Motor torque enters a planetary gearbox through this shaft: 3.33 Nm at peak, reversing, at up to 2,340 rpm. Positions are from the rear end of the gear room, forward positive.

- Three planets, 38 teeth, module 0.5, 20°, axes at 14.25 mm, from 0.5 to 7.5; 234 N each. The ratio to a fixed 95-tooth ring is 6:1. Mesh play is 0.04 mm, half of it from the planet.
- Ball bearings of 8 mm bore: −5 to 0 and 8 to 14. Inner-ring land 10 mm.
- Motor rotor: 7 H7 hub with two flats 5.5 apart, from −11 to −5, pushed on from behind. Its magnets start to pull sideways 6.5 mm before it is home; by then it must be centred.
- Encoder pinion: same bore shape, from −14.1 to −11.
- 1,500 a year.

A ratio of 6:1 with a 95-tooth ring gives 95/5 = 19 teeth. They are cut on the shaft itself: their root is 8.25 mm, just above the 8 mm journals, so a separate gear would have no wall. The tooth ends serve as shoulders for both bearings.

Case-hardened 16MnCr5 bears the root stress, 234/(7 × 0.5 × 0.31) = 216 MPa. The case is 0.1 mm, as the tips are only 0.32 mm thick. Journals, rotor seat and stub are ground afterwards.

The rotor's end has two steps. A 6.96 mm stub slips into the hub and centres it 7.9 mm before home, ahead of the magnets' pull. Then a 7.04 mm seat presses. Two flats, 5.47 mm apart, drive rotor and pinion; even a round bar of that size would see only 104 MPa in torsion.

The front end has a 2.5 mm hole, 10 mm deep.

The model, in CadQuery:

```python
"""Sun shaft, about the axis z. The rear end of the gear room is at z = 24; forward is +z."""

from math import acos, cos, degrees, hypot, pi, radians, sin, tan
import cadquery as cq

EDGE, LEAD_IN = 0.2, 0.4  # broken edges; chamfers of seats and spigots
SLIP = 0.04
PRESS = 0.04
JOURNAL_PRESS = 0.006  # on the diameter: both bearings' inner rings are pressed on k5 journals
RETAIN = 0.03
Z_GEARS = 24
Z_FLANGE = 32
Z_BEARINGS = 38
CENTRE_BEARING = (8, 19, 6, 10, 16.6)  # 698Z
ROTOR_BEARING = (8, 16, 5, 10, 14)  # 688Z
Z_ROTOR_BEARING = Z_GEARS - ROTOR_BEARING[2]
SHAFT_D, SHAFT_HOLE_D, SHAFT_HOLE_MOUTH = CENTRE_BEARING[0] + JOURNAL_PRESS, 2.5, 3.1
MODULE, PRESSURE_ANGLE, BACKLASH, ROOT_FROM = 0.5, 20, 0.02, 0.9
SUN_TEETH = 19
Z_HUB = 13
HUB_BORE = 7
HUB_FLAT = 2.75
Z_HUB_END = Z_ROTOR_BEARING
Z_JOURNAL = Z_HUB_END + EDGE
STUB_D, SHAFT_FLAT, Z_STUB, SHAFT_HOLE_DEPTH = HUB_BORE - SLIP, HUB_FLAT - RETAIN / 2, 10.3, 10


def polar(radius, angle):
    return radius * cos(radians(angle)), radius * sin(radians(angle))


def spaced(count, start=0):
    return [start + k * 360 / count for k in range(count)]


def chamfered(corners):
    """Points of an outline; a third number chamfers that corner."""
    points = []
    for k, (u, v, *size) in enumerate(corners):
        if not size:
            points.append((u, v))
            continue
        for a, b, *_ in (corners[k - 1], corners[(k + 1) % len(corners)]):
            share = size[0] / hypot(a - u, b - v)
            points.append((u + (a - u) * share, v + (b - v) * share))
    return points


def half_section(*corners):
    """Outline of a turned shape from its corners (diameter, z, chamfer)."""
    return cq.Workplane("XZ").polyline(chamfered([(d / 2, *rest) for d, *rest in corners])).close()


def flank(teeth, radius, thinner):
    """Angle from the middle of a tooth to its involute flank at that radius."""
    pitch_r, alpha = MODULE * teeth / 2, radians(PRESSURE_ANGLE)
    beta = acos(min(1, pitch_r * cos(alpha) / radius))
    return degrees((pi * MODULE / 2 - thinner) / (2 * pitch_r) + tan(alpha) - alpha - tan(beta) + beta)


def gear_outline(z, teeth, thinner, above=1, below=1.25):
    """Spur gear with a tooth on +x; above and below the pitch circle in modules. The root is round within the tip clearance."""
    pitch_r = MODULE * teeth / 2
    root, tip = pitch_r - below * MODULE, pitch_r + above * MODULE
    foot = pitch_r - (ROOT_FROM if below > 1 else below) * MODULE
    rise = [(r, flank(teeth, r, thinner)) for r in (foot, pitch_r, tip)]
    step = 360 / teeth
    outline = cq.Workplane("XY", origin=(0, 0, z)).moveTo(*polar(foot, -rise[0][1]))
    for middle in spaced(teeth):
        up, down = ([polar(r, middle + side * a) for r, a in rise] for side in (-1, 1))
        outline = (
            outline.threePointArc(up[1], up[2])
            .threePointArc(polar(tip, middle), down[2])
            .threePointArc(down[1], down[0])
            .threePointArc(polar(root, middle + step / 2), polar(foot, middle + step - rise[0][1]))
        )
    return outline.close()


seat = HUB_BORE + PRESS
shaft = half_section(
    (0, Z_STUB), (STUB_D, Z_STUB, LEAD_IN), (STUB_D, Z_HUB), (seat, Z_HUB + LEAD_IN), (seat, Z_JOURNAL), (SHAFT_D, Z_JOURNAL, EDGE),
    (SHAFT_D, Z_BEARINGS, EDGE), (0, Z_BEARINGS)).revolve(360, (0, 0, 0), (0, 1, 0))
shaft = shaft.union(gear_outline(Z_GEARS, SUN_TEETH, BACKLASH).extrude(Z_FLANGE - Z_GEARS))
shaft = (
    shaft.faces(">Z").workplane(origin=(0, 0, Z_BEARINGS))
    .cskHole(SHAFT_HOLE_D, SHAFT_HOLE_MOUTH, 90, depth=SHAFT_HOLE_DEPTH)
)
# Two flats drive the rotor disc and the encoder pinion
flats = (
    cq.Workplane("XY", origin=(0, 0, Z_STUB))
    .pushPoints([(0, side * (SHAFT_FLAT + 1)) for side in (-1, 1)])
    .rect(SHAFT_D, 2)
    .extrude(Z_JOURNAL - Z_STUB)
)

result = shaft.cut(flats)
```
